- Lower part of a pool cleaner's lift-out dirt basket; 40,000 a year.
- Datum: centre line, y rearward, z up from the pool floor.
- Dirty water enters upward from a duct: mouth 190 × 21 mm, y −97 to −76, z 195, wall 2.5 mm.
- A rubber flap lies over that inlet. Its four 3.1 mm holes are at x ±26 and ±78, y −104.
- The foot stands in a cradle 156.6 mm wide, y −62.3 to −11.7, at z 42.
- A separate top sits at z 245. Its four tabs have windows 10.6 mm wide, z 231.9 to 239, at x ±107, y −45 and 55. The top's hood, 220 mm wide, comes down to z 197.5 between y −112 and −68, and turns the water into the basket.
- Keep clear of motor-housing corners at (y, z) 8, 57; 14, 140; 31, 156. A pump duct leans 13 degrees through y 89 at z 245; its feet reach 50.5 mm radius.
- The well is 234 mm wide.
- Filter cloth: 100 micron, 0.3 mm thick.
- Holds 2 kg of wet leaves; 0.05 bar pushes outward.

The basket should hold as much as its neighbours allow and show the water plenty of cloth. It starts 156 × 50 mm at the foot, widens upward, and above z 143 steps back over the motor housing. A hollow of about 53 mm radius goes round the pump duct.

Polypropylene stands pool chemicals and gives a light frame with 2.2 mm walls. Eight cloth panels lie in the mould and the plastic flows round them, so there is no glue line for sand to pass. Each is held over a 3.5 mm margin. The windows total about 480 cm², and the bars between them must carry the outward pressure. The one between the two front windows, 11 mm wide, would be too weak as plain wall: 0.05 bar on a strip 84 mm wide is 0.42 N/mm, which over 123 mm makes 790 N·mm and about 90 MPa, and polypropylene yields near 30. So an upright rib 12 mm deep runs up its inner side, from the basket's floor to the shelf, and brings it down to about 8 MPa. The mould's core draws upward off this rib, which therefore thins by half a degree a side, from 3.6 mm at the floor to 0.9 mm at the shelf. Even at its thickest it passes between the two front cloths, which lie 4 mm apart.

A shelf 2.5 mm thick rests on the duct's mouth, with an opening of 186 × 19 mm. A skirt hangs 14 mm below it, with sloping ribs that guide the shelf into place when the owner drops the basket in. Four pegs of 3.4 mm grip the flap, and four barbs hold the top's tabs.

The part in build123d (millimetres):

```python
"""Canister frame. Tapered basket with eight windows, and the shelf that sits on the inlet duct."""

import math
from build123d import *

FINE_DRAFT = 0.6  # ribs, bores and teeth
SHUT_DRAFT = 3.5  # edges along which the two halves of a mould shut on each other
HALF_BASE, AXLE_Z = 146, 69.5
MODULE = 2
RING_TEETH, DRIVE_TEETH, BRUSH_TEETH = 52, 12, 16
DRIVE_ANGLE = 160
DRIVE_OFFSET, BRUSH_OFFSET = (MODULE * (RING_TEETH - z) / 2 for z in (DRIVE_TEETH, BRUSH_TEETH))
DRIVE_Y, DRIVE_Z = HALF_BASE + DRIVE_OFFSET * math.cos(math.radians(DRIVE_ANGLE)), AXLE_Z + DRIVE_OFFSET * math.sin(math.radians(DRIVE_ANGLE))
INLET_TOP = (95, -97, -76)
INLET_TOP_Z = 195
BASKET_WALL, MESH = 2.2, 0.3
BASKET_SIDE = [(-62, 42), (-12, 42), (3, 143), (86, 192), (90, 245), (-75, 245)]  # (y, z)
BASKET_FRONT = [(78, 42), (106.5, 222), (107, 245)]  # (x, z)
FRONT_RIB = [(43, 1.8, -47.8), (196.5, 0.45, -57.6)]  # between the front windows: z, half thickness and y of its inner edge, at floor and shelf
SHELF_Y = -112
NOTCH_R = 53
SKIRT_DEPTH = 14
FLAP_PEGS = (-78, -26, 26, 78)
FLAP_PEG_Y = -104
FLAP_PEG_D = 3.4
PUMP_LEAN, PUMP_Y = 13, -55


def point(axis, u, v, at):
    """The point (u, v) of a sketch that lies square to the axis: (y, z) for x, (x, z) for y, (x, y) for z."""
    return Vector({"x": (at, u, v), "y": (u, at, v), "z": (u, v, at)}[axis])


def slope(degrees):
    return math.tan(math.radians(degrees))


def mirrored(half):
    """An outline from its half on the plus side."""
    return [*half, *[(-p[0], *p[1:]) for p in half[::-1] if p[0]]]


def rectangle(u0, u1, v0, v1, radius=0):
    return [(u0, v0, radius), (u1, v0, radius), (u1, v1, radius), (u0, v1, radius)]


def inset(points, by):
    """The outline moved inward; a third number is a corner's radius."""
    flat = [Vector(p[:2]) for p in points]
    hand = math.copysign(1, sum(a.cross(b).Z for a, b in zip(flat, flat[1:] + flat[:1])))
    moved = []
    for before, here, after, given in zip(flat[-1:] + flat, flat, flat[1:] + flat[:1], points):
        a, b = (here - before).normalized(), (after - here).normalized()
        shift = Vector(-a.Y - b.Y, a.X + b.X) * (hand * by / (1 + a.dot(b)))
        radius = given[2] if len(given) > 2 else 0
        moved.append((here.X + shift.X, here.Y + shift.Y, radius and max(radius - by * math.copysign(1, hand * a.cross(b).Z), 0.4)))
    return moved


def outline(axis, points, at):
    """A closed wire through the points, with their corner radii."""
    flat, corners = [point(axis, *p[:2], at) for p in points], []
    for before, here, after, given in zip(flat[-1:] + flat, flat, flat[1:] + flat[:1], points):
        radius = given[2] if len(given) > 2 else 0
        a, b = (before - here).normalized(), (after - here).normalized()
        half = math.radians(a.get_angle(b)) / 2
        corners.append([here + a * (radius / math.tan(half)), here + (a + b).normalized() * (radius / math.sin(half) - radius), here + b * (radius / math.tan(half))] if radius else [here])
    edges = []
    for corner, following in zip(corners, corners[1:] + corners[:1]):
        edges += [Edge.make_three_point_arc(*corner)] if len(corner) == 3 else []
        edges.append(Edge.make_line(corner[-1], following[0]))
    return Wire(edges)


def stack(axis, *levels):
    """A ruled loft through (place, outline) pairs."""
    return Solid.make_loft([outline(axis, points, at) for at, points in levels], ruled=True)


def prism(axis, points, start, end, draft=0):
    """An outline extruded from start to end; draft narrows it on the way."""
    if draft:
        return stack(axis, (start, points), (end, inset(points, abs(end - start) * slope(draft))))
    return Solid.extrude(Face(outline(axis, points, start)), point(axis, 0, 0, end - start))


def pin(axis, centre, start, end, d, draft=0):
    """A round boss or hole, d across at its start; draft narrows it on the way."""
    plane, length = Plane(point(axis, *centre, start), z_dir=point(axis, 0, 0, end - start)), abs(end - start)
    return Solid.make_cone(d / 2, d / 2 - length * slope(draft), length, plane) if draft else Solid.make_cylinder(d / 2, length, plane)


def both(*solids):
    """The solids and their mirror images on the other side."""
    return [*solids, *[s.mirror(Plane.YZ) for s in solids]]


def pump_axis_y(z):
    foot = BLOCK * Location((0, PUMP_Y, 0))
    return foot.position.Y + (z - foot.position.Z) * slope(PUMP_LEAN)


BLOCK = Location((0, DRIVE_Y, DRIVE_Z), (-PUMP_LEAN, 0, 0))
SHELF_TOP = INLET_TOP_Z + 2.5
SHELF_BACK = -69.6
TOP_TABS = (-45, 55)


def basket_edge(z):
    """The front edge of the basket's sides, above the shelf."""
    return SHELF_BACK + (z - SHELF_TOP) * slope(SHUT_DRAFT)


def basket_notch(depth):
    """The hollow round the pump duct, so deep into its wall; it flares toward the rear."""
    def level(z, more):
        r, y = NOTCH_R + more + depth, pump_axis_y(z)
        return Wire([Edge.make_three_point_arc((-r, y, z), (0, y - r, z), (r, y, z)), *Wire.make_polygon([(r, y, z), (r + 2, y + 90, z), (-r - 2, y + 90, z), (-r, y, z)], close=False).edges()])
    return Solid.make_loft([level(146 + depth, 2), level(262, -0.2)], ruled=True)


def basket_form(depth):
    """The basket, so deep into its wall, and open at the top."""
    with BuildPart() as form:
        add(prism("x", inset(BASKET_SIDE, depth), -120, 120))
        add(prism("y", inset(mirrored(BASKET_FRONT), depth), -120, 120), mode=Mode.INTERSECT)
        if depth:
            extrude(form.faces().sort_by(Axis.Z)[-1], amount=depth + 1)
        add(basket_notch(depth), mode=Mode.SUBTRACT)
    return form.part


def wall_plane(axis, a, b):
    """The inner face of the basket's wall that runs from a to b in a section square to the axis: y up the wall, z outward."""
    up = (point(axis, *b, 0) - point(axis, *a, 0)).normalized()
    across = {"x": Vector(1, 0, 0) * math.copysign(1, -a[0] - 30), "y": Vector(0, 1, 0)}[axis]
    return Plane(point(axis, *a, 0) - across.cross(up) * BASKET_WALL, x_dir=across, z_dir=across.cross(up))


MESHES = {
    "front": (wall_plane("x", BASKET_SIDE[0], BASKET_SIDE[-1]), [(2, 7, 4), (72, 7, 4), (92.5, 137, 4), (2, 137, 4)]),
    "side": (wall_plane("y", *BASKET_FRONT[:2]), [(-56, 7, 4), (-17, 7, 4), (-1, 107, 4), (80, 156, 4), (81, 178, 4), (-67, 178, 4)]),
    "slope": (wall_plane("x", *BASKET_SIDE[2:4]), [(-28, 5, 3), (-60, 45, 10), (-60, 90, 3), (-95, 90, 3), (-89, 5, 3)]),
    "rear": (wall_plane("x", *BASKET_SIDE[3:5]), [(-59, 4, 3), (-59, 50, 3), (-101, 50, 3), (-98, 4, 3)]),
}
MESH_LAP = 3.5


def make_mesh(name):
    """Woven polyester of 100 microns, moulded into the frame."""
    with BuildPart() as mesh:
        add(prism("z", MESHES[name][1], 0, MESH))
    return mesh.part


def mesh_places(name):
    """A panel's place, and its twin's on the other side."""
    plane = MESHES[name][0]
    flip = lambda v: Vector(-v.X, v.Y, v.Z)
    return [Location(plane), Location(Plane(flip(plane.origin + plane.z_dir * MESH), x_dir=flip(plane.x_dir), z_dir=-flip(plane.z_dir)))]


def mesh_window(name, start):
    """The window before a panel, drawn level from start out through the wall."""
    plane, points = MESHES[name]
    way = Vector(1, 0, 0) if name == "side" else Vector(0, math.copysign(1, plane.z_dir.Y), 0)
    window = Face(outline("z", inset(points, MESH_LAP), start)).moved(Location(plane))
    return Solid.extrude(window, way * ((BASKET_WALL + 1 - start) / way.dot(plane.z_dir)))


x, low = BASKET_FRONT[-1][0], INLET_TOP_Z - SKIRT_DEPTH
with BuildPart() as skirt:  # its ramps lead the shelf onto the duct's mouth
    plan = rectangle(-x - 1, x + 1, SHELF_Y + 2.5, -40, 8)
    add(prism("z", plan, INLET_TOP_Z + 1, low, FINE_DRAFT))
    add([prism("z", inset(plan, 2.1), INLET_TOP_Z + 2, low - 1, -FINE_DRAFT), prism("z", rectangle(-120, 120, -71.2, 0), low - 1, INLET_TOP_Z + 2, FINE_DRAFT)], mode=Mode.SUBTRACT)
    end, front, middle = INLET_TOP[0] + 3.1, INLET_TOP[1] - 3.1, sum(INLET_TOP[1:]) / 2
    add(both(stack("z", (INLET_TOP_Z, rectangle(end, x, middle - 0.9, middle + 0.9)), (low, rectangle(x - 1.3, x, middle - 0.7, middle + 0.7))),
             stack("z", (INLET_TOP_Z, rectangle(59.1, 60.9, SHELF_Y + 3.5, front)), (low, rectangle(59.3, 60.7, SHELF_Y + 3.5, SHELF_Y + 4.8)))))
with BuildPart() as frame:
    add(basket_form(0))
    add(prism("z", rectangle(-x - 3, x + 3, SHELF_Y, SHELF_BACK, 1), INLET_TOP_Z, SHELF_TOP))
    add(skirt.part)
    add(both(stack("z", (INLET_TOP_Z, rectangle(101, x - 0.5, -70, -68)), (221, rectangle(105, x - 0.2, -70, basket_edge(221) + 2)))))  # wings close the hood's sides
    add(basket_form(BASKET_WALL), mode=Mode.SUBTRACT)
    add(prism("x", [(-90, SHELF_TOP), (SHELF_BACK, SHELF_TOP), (basket_edge(250), 250), (-90, 250)], -120, 120), mode=Mode.SUBTRACT)
    add(prism("z", rectangle(-INLET_TOP[0] + 2, INLET_TOP[0] - 2, INLET_TOP[1] + 1, INLET_TOP[2] - 1, 6), INLET_TOP_Z - 1, SHELF_TOP + 1), mode=Mode.SUBTRACT)
    for name in MESHES:
        add([make_mesh(name).moved(place) for place in mesh_places(name)], mode=Mode.SUBTRACT)
        add(both(mesh_window(name, MESH / 2)), mode=Mode.SUBTRACT)
    add(stack("z", *[(z, rectangle(-half, half, edge - 13, edge)) for z, half, edge in FRONT_RIB]))  # stiffens the bar between the front windows; the core draws upward off it
    add([pin("z", (peg, FLAP_PEG_Y), SHELF_TOP - 1, SHELF_TOP + 4, FLAP_PEG_D) for peg in FLAP_PEGS])
    add(both(*[prism("y", [(x - 1, 232), (x + 1.2, 232), (x + 1.2, 233), (x - 0.3, 238), (x - 1, 238)], y - 5, y + 5) for y in TOP_TABS]))  # barbs for the top

result = frame.part
```
